Operating face of a 45 mm wide overload relay; finger-safe, 200,000 a year.

- Datum (x, y, z in mm): mid-width, the relay's lower front wall (the terminal band stands 1.2 forward of it), housing rim.
- Screws: x 0, ±8.7, ±17.4; y 24.5. Heads 6.8, upper edge rounded 0.8, tops z −11; stop them after 3.7 rise. Driver blade 6.
- Terminals: under the screws, in cells 7.9 wide. Hold them down at y 28.7–29.7, where their tops are at z −7.5, but at −14.5 for x −8.7 and 0.
- Coil pin: 1.6 round, x 19.4, top z −12, in a shroud open above; keep it down at y 54–55.5.
- Buttons: 6.1 round at (−17.6, 38.7) and (−6, 38.7). The first has a key 1.1 wide, reaching 3.65 left of its axis, and a shoulder with its top at z 0. The second has a collar 7.2 round and lugs 9.4 across, tops z 2.3; turned 90° it must stay 2 down.
- Dial: 9 round, flange 10.2, at (16, 36.3), sprung upward with 6.4 N.
- Test slide: 2.6 × 2.2 at (16.9, 47.4), moves 3.1 left.
- Driver bar: y 46.6–50.4, top z −1.7; keep it down.
- Flap over dial and slide: axis y 51.3, z 1.9; pivots 1.5 with 1.1 flats, upright when open. A sprung nib on its left edge, y 30.3–31.5, reaches x 9 at z 1.9 and keeps it shut. Sealable, 0.7 wire.
- Marking plate: 20 × 6 × 1.2 at (−9.8, 56.2).
- Housings: windows x ±19.9, z −6.1 to −4.5, in front; catches x ±20.3, y 58.8.

Nearly every control meets this piece, so its work is to guide, stop and retain them. PA6 V0, injection moulded with side slides, is tough enough for its snaps.

- **Screws:** five funnels reach 7.5 mm below the rim. Their feet are 6.2 mm wide: a 6 mm blade passes, a 6.8 mm head does not. The head's rounded edge enters 0.2 mm, so it stops after 3.5 + 0.2 = 3.7 mm.
- **Reset:** notches 2.3 mm deep take the lugs for hand reset. A quarter turn away, detents only 0.3 mm deep hold the button 2 mm down.
- **Dial and test slide:** they work through a recessed floor 1 mm thick, under the flap. The slide's slot is 2.6 + 3.1 + 0.4 = 6.1 mm long.
- **Hinge:** one pivot enters a blind hole. The other snaps through a 0.9 mm mouth in a thin cheek; its 1.1 mm flats pass with the flap open, its full 1.5 mm does not when shut.
- **Seal:** a staple with a 1.2 mm eye rises through the flap.
- **Driver:** two ribs end 0.2 mm above the bar.
- **Fixing:** two front barbs and two side windows.

The model, in FreeCAD:

```python
"""Face cover. x and y are the brief's; z = 0 lies 61.5 below the housing rim."""

import math

import FreeCAD as App
import Part
from FreeCAD import Vector

DRAFT = 0.55
WALL = 1.2
RIB = 1.0
PLAY = 0.2
GRIP = 0.06
SIDES = (-1, 1)
WIDTH = 45
HALF = WIDTH / 2
RIM_Z = 61.5
TOP_Z = 65
TIER_Y = 13.5
BACK_Y = 61
STRIP_X = (20.3, 21.8)
STRIP_Y = 55.7
TOP_WINDOW_X = 19.9
TOP_WINDOW_W = 2.4
TOP_WINDOW_Z = (55.4, 57)
CATCH_Y, CATCH_W, CATCH_Z = 58.8, 1.6, (62.3, 63.8)
CATCH_X = (20.3, 20.7, 21.5)  # barb, inner and outer face of the housing's catch; the housing's side wall, free for 20 mm, springs outward
AUX_PITCH = 8.7
AUX_X = [k * AUX_PITCH for k in range(-2, 3)]
AUX_Y = 24.5
AUX_Z = 46
CELL_W = 7.9
FUNNEL_D = 6.8
THROAT_D = 6.45  # 6.2 at its foot, for a PZ2 driver of 6 mm
TERMINAL_T = 1
TERMINAL_Y = (-5.2, 5.2)
TERMINAL_H = 8
KEEPER_W = 2
SCREW_HEAD = (6.8, 2.4)
WIRE_D = 1.6
PIN_Z = 48.7
WIRE_X = 19.4
DIAL_X = 16
DIAL_Y = 36.3
DIAL_D = 9
DRIVER_Y = (46.6, 50.4)
DRIVER_Z = 58.6
THROW = 3.1
BARRIER_X = 7.5
STOP_X, RESET_X, BUTTON_Y, BUTTON_D = -17.6, -6, 38.7, 6.1
STEM_D = 4.3
CONE_D = 7.2
BAYONET = ((1.8, 10, 2.3), (10, 1.8, 0.3))
RECESS_X, RECESS_Y, RECESS_Z = 9.5, (29.8, 52.5), 62.5
HINGE_Y = 51.3
HINGE_Z = 63.4
HINGE_D = 1.5
CHEEK_X = 21.3
SOCKET_X, SOCKET_D, SOCKET_MOUTH = RECESS_X - WALL, HINGE_D + 0.1, 0.9  # the core pin passes through the cheek
TAB_Y = (40.3, 49.6)
NIB_Y, NIB_Z = (30.3, 31.5), (0.9, 1.3)  # the flap's nib, z from the recess floor; its 56 degree back holds about 4 N
LATCH_WINDOW = ((RECESS_X - WALL, RECESS_X), (NIB_Y[0] - PLAY, NIB_Y[1] + PLAY), (RIM_Z, RECESS_Z + NIB_Z[1]))
EYE_X, EYE_Y, EYE_Z, EYE_D = (20, 21.1), 32.5, 63.8, 1.2  # a staple rises through the flap and takes a seal's wire
TEST_X = 16.9
TEST_Y = 47.4
TEST_SIZE = (2.6, 2.2)
PLATE_AT, PLATE_SIZE, PRY_X = (-9.8, 56.2), (20, 6, 1.2), 2.2
NOTCH_X, SLOT_X, SLOT_Y, SLIT_Y = (4.5, 8.3), (9.6, 11.8), (54.5, 59), 40.7
CEILING_Z, SKIRT_Y = TOP_Z - WALL, TIER_Y + WALL + PLAY / 2
LEAF_Y = AUX_Y + TERMINAL_Y[1]
TRIP_STOP_X = RESET_X + STEM_D / 2 + 0.05
CATCH_WINDOW_X, CATCH_ROOM_X = (CATCH_X[0] - 0.05, HALF), (CATCH_X[1] - 0.05, CATCH_X[2] + 0.37)


def about(middle, size):
    return middle - size / 2, middle + size / 2


def pad(x, y, z, draft=DRAFT):
    """A block over the spans x, y and z, narrowing by the draft from z[0] to z[1]."""
    wide, long, high = abs(x[1] - x[0]), abs(y[1] - y[0]), abs(z[1] - z[0])
    if not draft:
        return Part.makeBox(wide, long, high, Vector(min(x), min(y), min(z)))
    a, b = wide / 2, long / 2
    inset = high * math.tan(math.radians(draft))
    # The wedge narrows along its own y, which is turned up or down
    block = Part.makeWedge(-a, 0, -b, inset - b, inset - a, a, high, b, b - inset, a - inset)
    turn = App.Rotation(Vector(1, 0, 0), 90 if z[1] > z[0] else -90)
    block.Placement = App.Placement(Vector(sum(x) / 2, sum(y) / 2, z[0]), turn)
    return block


def boss(x, y, d, z, draft=DRAFT):
    """A round boss from z[0] to z[1], narrowing by the draft."""
    high = abs(z[1] - z[0])
    base, way = Vector(x, y, z[0]), Vector(0, 0, z[1] - z[0])
    if not draft:
        return Part.makeCylinder(d / 2, high, base, way)
    return Part.makeCone(d / 2, d / 2 - high * math.tan(math.radians(draft)), high, base, way)


def prism(x, corners):
    """An outline in y and z, extruded over the span x."""
    points = [Vector(x[0], y, z) for y, z in corners]
    return Part.Face(Part.makePolygon(points + points[:1])).extrude(Vector(x[1] - x[0], 0, 0))


def funnels(part, row, y, terminal, rim, top):
    """Screwdriver funnels, which reach into the cells and stop the screws before they leave their threads."""
    for x in row:
        part = part.fuse(boss(x, y, CELL_W - PLAY, (rim, terminal + TERMINAL_H), 0.75)).removeSplitter()
        part = part.cut(boss(x, y, FUNNEL_D, (top, rim), 4.5))
        part = part.cut(boss(x, y, THROAT_D, (top, terminal + TERMINAL_H)))
    return part


def face_cover_room():
    """The hollow under the face cover, round its funnels, guides and recesses."""
    room = prism(about(0, WIDTH - 2 * WALL), [
        (SKIRT_Y, RIM_Z), (BACK_Y - WALL, RIM_Z), (BACK_Y - WALL, CEILING_Z), (AUX_Y, CEILING_Z), (SKIRT_Y, CEILING_Z - 1)])
    for x, y in [(x, AUX_Y) for x in AUX_X] + [(STOP_X, BUTTON_Y), (RESET_X, BUTTON_Y)]:
        room = room.cut(boss(x, y, FUNNEL_D + 2 * WALL + PLAY, (TOP_Z, RIM_Z), 1.5))
    room = room.cut(pad((RECESS_X - WALL, HALF), (AUX_Y + 3, RECESS_Y[1] + WALL), (RIM_Z, TOP_Z), 0))
    room = room.cut(pad((SOCKET_X - RIB, RECESS_X), (HINGE_Y - 1.8, RECESS_Y[1] + WALL), (RIM_Z, TOP_Z), 0))
    room = room.cut(pad((-STRIP_X[0] - 0.05, RECESS_X), (PLATE_AT[1] - PLATE_SIZE[1] / 2 - WALL, BACK_Y), (CEILING_Z - RIB, TOP_Z), 0))
    for side in SIDES:
        room = room.cut(pad((side * (CATCH_X[0] - RIB), side * HALF), (CATCH_Y - CATCH_W, BACK_Y), (RIM_Z, TOP_Z), 0))
    return room.removeSplitter()


# The top slopes down to the front in an arc, tangent to its flat part
drop = 1.1
run = RECESS_Y[0] - TIER_Y
radius = (run ** 2 + drop ** 2) / (2 * drop)
angle = math.asin(run / radius) / 2
front = Vector(-HALF, TIER_Y, TOP_Z - drop)
crest = Vector(-HALF, RECESS_Y[0], TOP_Z)
middle = Vector(-HALF, RECESS_Y[0] - radius * math.sin(angle), TOP_Z - radius * (1 - math.cos(angle)))
lines = Part.makePolygon([front, Vector(-HALF, TIER_Y, RIM_Z), Vector(-HALF, BACK_Y, RIM_Z), Vector(-HALF, BACK_Y, TOP_Z), crest])
outline = Part.Wire(lines.Edges + [Part.Arc(crest, middle, front).toShape()])
cover = Part.Face(outline).extrude(Vector(WIDTH, 0, 0))
cover = cover.common(pad((-HALF, HALF), (TIER_Y, BACK_Y), (RIM_Z, TOP_Z + 1), 1)).removeSplitter()
cover = cover.makeFillet(0.6, [
    e for e in cover.Edges if e.CenterOfMass.z > RIM_Z + 0.5 and abs(e.CenterOfMass.y - RECESS_Y[0]) > 1])
cover = cover.cut(face_cover_room())
cover = funnels(cover, AUX_X, AUX_Y, AUX_Z, RIM_Z, TOP_Z)
for x, high in zip(AUX_X, (TERMINAL_H, TERMINAL_T, TERMINAL_T, TERMINAL_H, TERMINAL_H)):  # keepers on the terminals
    keeper = pad(about(x, KEEPER_W), (AUX_Y + (SCREW_HEAD[0] + PLAY) / 2, LEAF_Y), (CEILING_Z, AUX_Z + high))
    cover = cover.fuse(keeper).removeSplitter()
for x in (STOP_X, RESET_X):
    cover = cover.cut(boss(x, BUTTON_Y, BUTTON_D + 0.3, (TOP_Z, RIM_Z)))
    cover = cover.cut(pad((x - BUTTON_D / 2 - 0.9, x), about(BUTTON_Y, 1.4), (TOP_Z, RIM_Z)))

# Bayonet: deep notches for hand reset, shallow detents for automatic reset
cover = cover.cut(boss(RESET_X, BUTTON_Y, CONE_D + 0.3, (RIM_Z, RIM_Z + BAYONET[0][2]), 0))
for wide, long, deep in BAYONET:
    cover = cover.cut(pad(about(RESET_X, wide), about(BUTTON_Y, long), (RIM_Z, RIM_Z + deep), 0))

# Recess for the flap, with the dial's index mark and the test slot
cover = cover.cut(pad((RECESS_X, HALF), RECESS_Y, (RECESS_Z, TOP_Z), 0))
cheek = prism((CHEEK_X, HALF - 0.1), [
    (TAB_Y[1] + PLAY, RECESS_Z), (RECESS_Y[1], RECESS_Z), (RECESS_Y[1], TOP_Z), (HINGE_Y - 0.6, TOP_Z)])
cover = cover.fuse(cheek).removeSplitter()
cover = cover.cut(Part.makeCylinder(SOCKET_D / 2, HALF, Vector(SOCKET_X, HINGE_Y, HINGE_Z), Vector(1, 0, 0)))
cover = cover.cut(pad((CHEEK_X, HALF), about(HINGE_Y, SOCKET_MOUTH), (HINGE_Z, TOP_Z), 0))
cover = cover.cut(pad(*LATCH_WINDOW, 0))
cover = cover.fuse(pad(EYE_X, about(EYE_Y, 2 * EYE_D), (RECESS_Z, TOP_Z), 0)).removeSplitter()
cover = cover.cut(Part.makeCylinder(EYE_D / 2, WALL, Vector(EYE_X[0], EYE_Y, EYE_Z), Vector(1, 0, 0)))
cover = cover.cut(boss(DIAL_X, DIAL_Y, DIAL_D + 0.3, (RECESS_Z, RIM_Z), 0))
cover = cover.cut(pad(about(DIAL_X, 0.5), (DIAL_Y + 5, DIAL_Y + 6.5), (RECESS_Z, RECESS_Z - 0.25), 0))
cover = cover.cut(pad(
    about(TEST_X - THROW / 2, TEST_SIZE[0] + THROW + 2 * PLAY), about(TEST_Y, TEST_SIZE[1] + 2 * PLAY), (RIM_Z, RECESS_Z), 0))

# Marking plate recess with its pry gap, notch, slot and side slit
cover = cover.cut(pad(
    about(PLATE_AT[0], PLATE_SIZE[0] - GRIP), about(PLATE_AT[1], PLATE_SIZE[1] - GRIP), (TOP_Z, TOP_Z - PLATE_SIZE[2]), 0))
cover = cover.cut(pad((PLATE_AT[0], PRY_X), about(PLATE_AT[1], PLATE_SIZE[1] - GRIP), (TOP_Z, TOP_Z - PLATE_SIZE[2] / 3), 0))
cover = cover.cut(pad(NOTCH_X, (SLOT_Y[0] + 1, BACK_Y), (TOP_Z, TOP_Z - 0.7), 0))
cover = cover.cut(pad(SLOT_X, SLOT_Y, (TOP_Z, CEILING_Z), 0))
cover = cover.cut(pad((-HALF, -HALF + 0.5), about(SLIT_Y, 1), (RECESS_Z, TOP_Z), 0))
pin_keeper = pad(about(WIRE_X, WIRE_D), (STRIP_Y - 1.7, STRIP_Y - PLAY), (CEILING_Z, PIN_Z + WIRE_D / 2 + PLAY))
cover = cover.fuse(pin_keeper).removeSplitter()  # keeps the coil pin in its shroud
for x in (TRIP_STOP_X - 0.5, BARRIER_X):  # ribs that keep the driver down
    cover = cover.fuse(pad(about(x, RIB), DRIVER_Y, (CEILING_Z, DRIVER_Z + WALL + PLAY))).removeSplitter()
for side in SIDES:
    cover = cover.cut(pad([side * x for x in CATCH_WINDOW_X], about(CATCH_Y, CATCH_W), CATCH_Z, 0))
    cover = cover.cut(pad([side * x for x in CATCH_ROOM_X], about(CATCH_Y, CATCH_W), (RIM_Z, CATCH_Z[0]), 0))
    low, high = TOP_WINDOW_Z
    hook = prism(about(side * TOP_WINDOW_X, TOP_WINDOW_W), [
        (SKIRT_Y + 1.1, CEILING_Z - 0.5), (SKIRT_Y, CEILING_Z - 0.5), (SKIRT_Y, high), (SKIRT_Y - 0.8, high),
        (SKIRT_Y - 0.8, high - 0.3), (SKIRT_Y, low + 0.1), (SKIRT_Y + 0.8, low + 0.1)])
    hook = hook.common(pad(about(side * TOP_WINDOW_X, TOP_WINDOW_W - PLAY), (0, AUX_Y), (CEILING_Z, AUX_Z)))
    cover = cover.fuse(hook).removeSplitter()

result = cover
Part.show(result)
```
